Housing for one geared rotor drive of a toy quadcopter; its lower end is a foot of the aircraft. Datum: rotor axis, ground z 0, motor axis at x 5.7.
- Pod above: underside z 23, outside radii 6.6 (rotor) and 5.6 (motor). Its well has radii 5.65 and 4.65 and a ceiling at z 27.1. Ledges at z 26.95 in both flanks, in notches 4.3 wide at x 4.2 that open through the pod's top at z 28. A rib 1 wide under the ceiling keeps the motor down: its lower edge is at z 23.4 from x 8 to 9.2, and above z 24.8 it runs on into the pod's +x wall.
- Motor: 7 x 16, upper face z 23.2, giving off 0.8 W in hover. Two 0.65 leads leave its lower end and must reach z 23 on the +x side.
- Two oil-soaked bushes, 1.2 x 2.5 x 2, with lower faces at z 17.3 and 21.8.
- Gear: 8.8 across, from z 23.95; pinion on the motor.
- Loads: 6.25 N up on the foot, 0.3 N rotor pull.
- Fitted from below without tools; 800,000 a year.

Motor heat, bush oil and sprung catches together point to PA6. Injection moulding puts both axes in one part, so one mould sets the gears' centre distance.

An oval bowl rises into a spigot round the gears. Below it stand the motor's tube, 8.9 across at its lower end, and the 4.6 foot. The foot's load passes through the bowl's shoulder into the pod at z 23.

Two catches are slit out of the spigot, 0.8 thick and 4 wide, with barbs of 0.5. Over 4.15 of length the strain is 1.5 x 0.8 x 0.5 / 4.15² = 3.5 %, which nylon takes for a snap. They leave 0.2 over the ledges, so moulding scatter can't stop them closing.

Three ribs grip the can by 0.04 a side, easier to hold than a full bore. The bushes press into 2.47 seats with a narrower neck between. A duct at least 1.5 wide takes the leads up, and two slots cool the motor.

The part in build123d (millimetres):

```python
"""Motor cup."""

from functools import cache
from math import asin, cos, radians, sin, tan
from build123d import *

WALL = 0.9  # the mouldings' wall
LEAN = tan(radians(0.75))  # draft, per mm of height
LEAD_IN = 0.3
RING_BOTTOM = 23  # the pod's underside
TUNNEL_W = 2  # the pod's opening for the motor leads
POD_R = 6.6  # round the rotor
POD_NOSE_R = 5.6  # round the motor
POD_TOP = 28
POD_WALL = 0.95
POD_CEILING = POD_TOP - WALL
SEAT_TAPER = 0.05  # of the cup's seat
POD_WELL = [(RING_BOTTOM, POD_WALL - 0.2), (RING_BOTTOM + LEAD_IN, POD_WALL), (POD_CEILING, POD_WALL + SEAT_TAPER)]
CATCH_X = 4.2  # two sprung catches of each cup hook over the pod's flanks
CATCH_W = 4
CATCH_Z = 27.15  # their catching faces
CATCH_BARB = 0.5
CATCH_SLIT = 1
MODULE = 0.3
PINION_TEETH = 10
GEAR_TEETH = 28
OFFSET = MODULE * (PINION_TEETH + GEAR_TEETH) / 2  # from rotor to motor
MOTOR_D = 7
MOTOR_L = 16
MOTOR_FACE = 23.2
BUSH_BORE = 1.2
BUSH_D = 2.5
BUSH_L = 2
BUSH_Z = (17.3, 21.8)
BUSH_PRESS = 0.03  # in nylon, which neither crazes in oil nor yields at this strain
BOWL_BOTTOM = 18.5
BOWL_SKIN = [(BOWL_BOTTOM, 0.07), (RING_BOTTOM, 0)]
BOWL_EDGE_R = 0.9
CUP_WALL = 0.8
CUP_TOP = 26.8
CUP_PRESS = 0.02  # a side
CUP_SPIGOT = [(RING_BOTTOM, POD_WALL - CUP_PRESS), (CATCH_Z, POD_WALL - CUP_PRESS + SEAT_TAPER)]
RIB_PRESS = 0.04  # on the motor's can, a side
TUBE_D = 8.9
TUBE_BOTTOM = 4.5
TUBE_FLOOR = TUBE_BOTTOM + 0.7
FOOT_D = 4.6
FOOT_EDGE_R = 0.8
BOSS_D = 4.6
BOSS_BOTTOM = 16.5
DUCT_W = 1.6
DUCT_END = 10.3  # from the rotor's axis
VENT_W = 1.2
VENT_PITCH = 4.8
VENT_Z = (11.5, 15)
VENT_DEPTH = 3.4  # through the tube's wall
POD_SLOPE = asin((POD_R - POD_NOSE_R) / OFFSET)  # of a pod's straight flanks


def row(count, pitch, middle=0):
    """Places in a row, about its middle."""
    return [middle + (k - (count - 1) / 2) * pitch for k in range(count)]


def outline(points):
    """A polygon; a third number is the radius that rounds its corner."""
    with BuildSketch(mode=Mode.PRIVATE) as sketch:
        with BuildLine():
            Polyline(*[p[:2] for p in points], close=True)
        make_face()
        for x, y, radius in (p for p in points if len(p) == 3):
            fillet(sketch.vertices().sort_by_distance((x, y, 0))[0], radius)
    return sketch.sketch


def turned(points):
    """A body of revolution about z, from (radius, height) points."""
    with BuildPart(mode=Mode.PRIVATE) as body:
        revolve(Plane.XZ * outline(points), Axis.Z)
    return body.part


def stacked(sections, bottom_r=0, top_r=0):
    """A body through (height, sketch) sections, with its bottom or top edge rounded."""
    with BuildPart(mode=Mode.PRIVATE) as body:
        loft([Pos(0, 0, z) * sketch for z, sketch in sections], ruled=True)
        for end, radius in ((0, bottom_r), (-1, top_r)):
            if radius:
                fillet(body.faces().sort_by(Axis.Z)[end].edges(), radius)
    return body.part


def oval(inset):
    """A pod's outline round rotor and motor."""
    big, small = POD_R - inset, POD_NOSE_R - inset
    ax, ay, bx, by = big * sin(POD_SLOPE), big * cos(POD_SLOPE), OFFSET + small * sin(POD_SLOPE), small * cos(POD_SLOPE)
    with BuildSketch(mode=Mode.PRIVATE) as sketch:
        with BuildLine():
            ThreePointArc((ax, ay), (-big, 0), (ax, -ay))
            Line((ax, -ay), (bx, -by))
            ThreePointArc((bx, -by), (OFFSET + small, 0), (bx, by))
            Line((bx, by), (ax, ay))
        make_face()
    return sketch.sketch


def oval_body(rows, bottom_r=0, top_r=0):
    return stacked([(z, oval(inset)) for z, inset in rows], bottom_r, top_r)


def drafted_block(length, width, bottom, top, lean=LEAN, end_lean=None):
    """A block of these sizes at its bottom, which narrows upward, or widens if lean is negative; its ends may have a lean of their own."""
    plan = lambda rise: outline([(sx * (length / 2 - (end_lean or lean) * rise), sy * (width / 2 - lean * rise)) for sx, sy in ((-1, -1), (1, -1), (1, 1), (-1, 1))])
    return stacked([(z, plan(z - bottom)) for z in (bottom, top)])


def cup_crown():
    """The cup's spigot, slit so that each flank is a sprung catch; still solid inside."""
    plug, tip = CUP_SPIGOT[0][1], POD_WELL[-1][1] - CATCH_BARB
    with BuildPart(mode=Mode.PRIVATE) as catches:
        add(oval_body(CUP_SPIGOT))
        add(oval_body([(CATCH_Z, tip), (CATCH_Z + 0.15, tip), (POD_TOP - 0.05, plug + 0.15)]))
        with Locations((CATCH_X, 0)):
            add(drafted_block(CATCH_W + 0.1, 3 * POD_R, RING_BOTTOM, POD_TOP), mode=Mode.INTERSECT)
    with BuildPart(mode=Mode.PRIVATE) as crown:
        add(oval_body([CUP_SPIGOT[0], (CUP_TOP - LEAD_IN, plug + SEAT_TAPER), (CUP_TOP, plug + 0.2)]))
        with Locations((CATCH_X, 0)):
            add(drafted_block(CATCH_W + 0.1 + 2 * CATCH_SLIT, 3 * POD_R, RING_BOTTOM, POD_TOP, -LEAN), mode=Mode.SUBTRACT)
        add(catches.part)
    return crown.part


@cache
def make_motor_cup():
    """Gear case, motor tube and foot in one; it carries the motor and both bushes, and snaps up into the pod."""
    seat, tube, bush, neck = MOTOR_FACE - MOTOR_L, TUBE_D / 2, (BUSH_D - BUSH_PRESS) / 2, BUSH_BORE / 2 + 0.35
    room, boss_top, bore = CUP_SPIGOT[0][1] + CUP_WALL, BUSH_Z[1] + BUSH_L - 0.2, MOTOR_D / 2 + 0.02
    tube_top, bore_top = tube + LEAN * (RING_BOTTOM - TUBE_BOTTOM), bore + 0.9 * LEAN * (CUP_TOP - seat)
    with BuildPart() as cup:
        add(oval_body(BOWL_SKIN, BOWL_EDGE_R))
        add(cup_crown())
        add(oval_body([(BOWL_BOTTOM + CUP_WALL, room + 0.06), (POD_TOP, room - 0.04)]), mode=Mode.SUBTRACT)
        with Locations((OFFSET, 0)):
            add(turned([(0, 0), (FOOT_D / 2 - 0.06, 0, FOOT_EDGE_R), (FOOT_D / 2, TUBE_BOTTOM), (tube, TUBE_BOTTOM, FOOT_EDGE_R), (tube_top, RING_BOTTOM), (0, RING_BOTTOM)]))
        with Locations((DUCT_END + WALL - 1.5, 0)):
            add(drafted_block(3, DUCT_W + 2 * WALL - 0.1, TUBE_BOTTOM, RING_BOTTOM, -LEAN))
        add(turned([(0, BOSS_BOTTOM), (BOSS_D / 2, BOSS_BOTTOM), (BOSS_D / 2 + 0.05, BOWL_BOTTOM + 0.5), (BOSS_D / 2 - 0.02, boss_top), (0, boss_top)]))
        with Locations((OFFSET, 0)):
            add(turned([(0, WALL + 0.1), (FOOT_D / 2 - WALL - 0.1, WALL + 0.1), (FOOT_D / 2 - WALL - 0.03, TUBE_FLOOR), (bore - 0.55, TUBE_FLOOR), (bore - 0.5, seat),
                        (bore, seat), (bore_top, CUP_TOP), (0, CUP_TOP)]), mode=Mode.SUBTRACT)
            with PolarLocations(MOTOR_D / 2 - RIB_PRESS, 3, 60):  # ribs that grip the can
                add(stacked([(z, outline([(x, -w), (0.6, -w - 0.4), (0.6, w + 0.4), (x, w)])) for z, x, w in ((seat, 0, 0.25), (RING_BOTTOM - 0.6, 0, 0.06), (RING_BOTTOM, 0.3, 0.05))]))
        with Locations((DUCT_END - 1.5, 0)):
            add(drafted_block(3, DUCT_W - 0.1, TUBE_FLOOR, RING_BOTTOM, -LEAN), mode=Mode.SUBTRACT)
        with Locations((DUCT_END, 0)):
            add(drafted_block(4, TUNNEL_W + 0.4, RING_BOTTOM, CUP_TOP, -LEAN), mode=Mode.SUBTRACT)
        add(turned([(0, TUBE_BOTTOM), (bush + 0.24, TUBE_BOTTOM), (bush + 0.08, BOSS_BOTTOM), (bush, BOSS_BOTTOM + LEAD_IN), (bush, BUSH_Z[0] + BUSH_L), (neck, BUSH_Z[0] + BUSH_L),
                    (neck, BUSH_Z[1]), (bush, BUSH_Z[1]), (bush, boss_top - LEAD_IN), (bush + 0.15, boss_top), (0, boss_top)]), mode=Mode.SUBTRACT)  # bush seats, and the lower one's way past the tube
        extrude(vent_section(), amount=VENT_DEPTH, mode=Mode.SUBTRACT)
    return cup.part


def vent_section():
    """The motor's two cooling slots, drawn on a plane at the tube's side toward the rotor."""
    with BuildSketch(mode=Mode.PRIVATE) as sketch:
        with Locations(*[(y, sum(VENT_Z) / 2) for y in row(2, VENT_PITCH)]):
            SlotOverall(VENT_Z[1] - VENT_Z[0], VENT_W, rotation=90)
    return Plane.YZ.offset(OFFSET - TUBE_D / 2) * sketch.sketch


result = make_motor_cup()
```
